Two circuit boards are stacked at 30 mm pitch, four posts to a stack. The lower board must be clamped. The upper one must lift off quickly for service.

With z = 0 on the lower board's top:

- Both boards are 1.6 mm thick with 3.2 mm holes.
- Under the lower board stands an M3 threaded standoff, 10 mm tall.
- The upper board's underside is at z 28.4.
- At one corner the upper board is held down by a standard E-clip for a 2.3 mm groove, and at the corner diagonally across by a plastic catch. All posts should be alike.
- Another plastic catch hooks over the lower board's edge, at the E-clip's corner. Its barb comes within 3.5 mm of the post's axis up to z 0.6, then slopes back to 4.8 mm at z 4.2.
- The load is one board's weight and the pull on its plugs.

4,000 a year.

The two boards want different ends. Below is an M3 thread, 6.5 mm long: 1.6 passes the board and 4.9 engages the standoff. Above is a plain 3 mm pin, 4.2 long, over which the upper board drops without a screw.

The body is 6.35 mm hexagon bar in aluminium 6061-T6, so a spanner tightens it and the lathe makes only the ends. Its shoulder at 28.4 mm sets the boards' pitch.

A hexagon that size measures 3.67 mm from axis to corner, which would foul the catch at 3.5. The lowest 3.5 mm are therefore turned round to 5.6 mm, leaving 0.7 mm to the catch and still a shoulder to clamp the board.

Each pin has the E-clip's groove, starting 0.2 mm above the upper board, though only one post in a stack uses it. One part number is simpler than two, and any post fits any corner.

The part in CadQuery (millimetres):

```python
"""Board post. Clamps the lower board and pins the upper; the pin diagonally across from the upper board's catch takes an E-clip."""

import math

import cadquery as cq

BOARD_THICK = 1.6
BOARD_PITCH = 30
POST_HEX, POST_THREAD, POST_PIN_D, POST_PIN = 6.35, 6.5, 3, 4.2  # thread
POST_LENGTH = BOARD_PITCH - BOARD_THICK
POST_FOOT_D, POST_FOOT = 5.6, 3.5  # turned round, clear of the catch's barb
CLIPS = {2.3: (6, 0.6), 4: (9, 0.7), 5: (11, 0.7), 7: (14, 0.9)}  # DIN 6799: groove: outside, thickness


def half_section(*points):
    """The (radius, z) section of a round piece, for revolve."""
    return cq.Workplane("XZ").polyline(points).close()


def clip_groove(radius, start, size):
    """Section points of the groove for an E-clip, in rising z."""
    end = start + CLIPS[size][1] + 0.05
    return [(radius, start), (size / 2, start), (size / 2, end), (radius, end)]


POST_CLIP_Z = POST_LENGTH + BOARD_THICK + 0.2
POST_TOP = [(POST_PIN_D / 2, POST_LENGTH), *clip_groove(POST_PIN_D / 2, POST_CLIP_Z, 2.3),
            (POST_PIN_D / 2, POST_LENGTH + POST_PIN - 0.6), (POST_PIN_D / 2 - 0.6, POST_LENGTH + POST_PIN)]


def threaded_tail(d, length):
    """Section points of a thread below z = 0, with its lead and its relief."""
    core = d / 2 - 0.12 * d
    return [(core, -length), (d / 2, -length + 0.12 * d), (d / 2, -1.3), (core, -1.3), (core, 0)]


POST_TAIL = [*threaded_tail(3, POST_THREAD), (POST_FOOT_D / 2, 0), (POST_FOOT_D / 2, POST_FOOT)]

turned = half_section((0, -POST_THREAD), *POST_TAIL, *POST_TOP, (0, POST_TOP[-1][1])).revolve(
    360, (0, 0, 0), (0, 1, 0)
)

post = (
    cq.Workplane("XY", origin=(0, 0, POST_FOOT))
    .polygon(6, POST_HEX / math.cos(math.pi / 6))
    .extrude(POST_LENGTH - POST_FOOT)
    .union(turned)
)

result = post
```
